Four identical posts hold the clear shell of a small racing car, so we need 4,000 a year. Heights are from the face each post stands on. The shell's skin is 0.4 mm thick with 4.8 mm holes. Its underside lies at 17.35 mm on the rear posts and 14.35 mm on the front ones. Raised seats round the holes top out at 19.65 and 16.65 mm. Clips of 0.7 mm spring wire must trap the shell from below and above, and come off by hand. Each clip has a straight leg and a leg that bows round the post.

The rear posts stand on a 1.5 mm plate and the front ones on a 3.5 mm stack, both with 2.2 mm holes. The kit's M2 screws stand 3.5 mm out of the first and 4.5 mm out of the second. Expect 20 N straight down, and an owner with a small spanner.

One post can serve both ends because the two shell heights differ by exactly 3 mm. I put 1 mm cross holes at 20, 17 and 14 mm. The rear shell sits between the first two and the front shell between the second and third. There is a fourth, plain hole at 11 mm.

Grooves 4 mm in diameter and 1.3 mm wide at the top three holes keep the clip's bowed leg from sliding. The stem is 4.5 mm, which leaves 0.15 mm a side in the shell's holes, and its domed top leads the shell on.

It is turned from 6 mm hexagon bar in 6061 aluminium and anodised. The bar's own flats stay as a 1.8 mm foot for the spanner. The blind M2 thread is 5.2 mm deep, so the longer screw does not bottom. At a groove with its hole about 8.6 mm² remains, so 20 N gives only 2.3 MPa.

The model, in OpenSCAD:

```openscad
// Body post.

$fn = 96;

M2 = 2;
M2_CORE = 1.6;
DRILL_PAST = 0.8;

POST_H = 23;
POST_D = 4.5;
POST_AF = 6;
POST_FOOT = 1.8;
POST_TAP = 5.2;

POST_STEP = 3;
POST_HOLES = 4;
POST_GROOVES = 3;
POST_HOLE_D = 1;
POST_GROOVE_D = 4;
POST_GROOVE_W = 1.3;

POST_LEVELS = [for (k = [0 : POST_HOLES - 1]) POST_H - POST_STEP * (k + 1)];

eps = 0.01;

// A cylinder on the z axis.
module rod(d, start, end) {
    translate([0, 0, start])
        cylinder(d = d, h = end - start);
}

// A hexagon on the z axis.
module hexagon(across, start, end) {
    translate([0, 0, start])
        cylinder(d = across / cos(30), h = end - start, $fn = 6);
}

// Round post with a domed top
module round_post() {
    r = POST_D / 2;
    dome = POST_H - r;
    rotate_extrude()
        polygon(concat(
            [[0, 0], [r, 0]],
            [for (a = [0 : 360 / $fn : 90]) [r * cos(a), dome + r * sin(a)]]
        ));
}

module groove() {
    linear_extrude(POST_GROOVE_W, center = true)
        difference() {
            circle(d = POST_AF);
            circle(d = POST_GROOVE_D);
        }
}

difference() {
    union() {
        round_post();
        hexagon(POST_AF, 0, POST_FOOT);
    }

    // Grooves
    for (k = [0 : POST_GROOVES - 1])
        translate([0, 0, POST_LEVELS[k]])
            groove();

    // Cross holes
    for (z = POST_LEVELS)
        translate([0, 0, z])
            rotate([90, 0, 0])
                cylinder(d = POST_HOLE_D, h = 2 * POST_AF, center = true);

    // M2 thread in the foot, with its core drilled past the end
    rod(M2, -eps, POST_TAP);
    rod(M2_CORE, -eps, POST_TAP + DRILL_PAST);
}
```
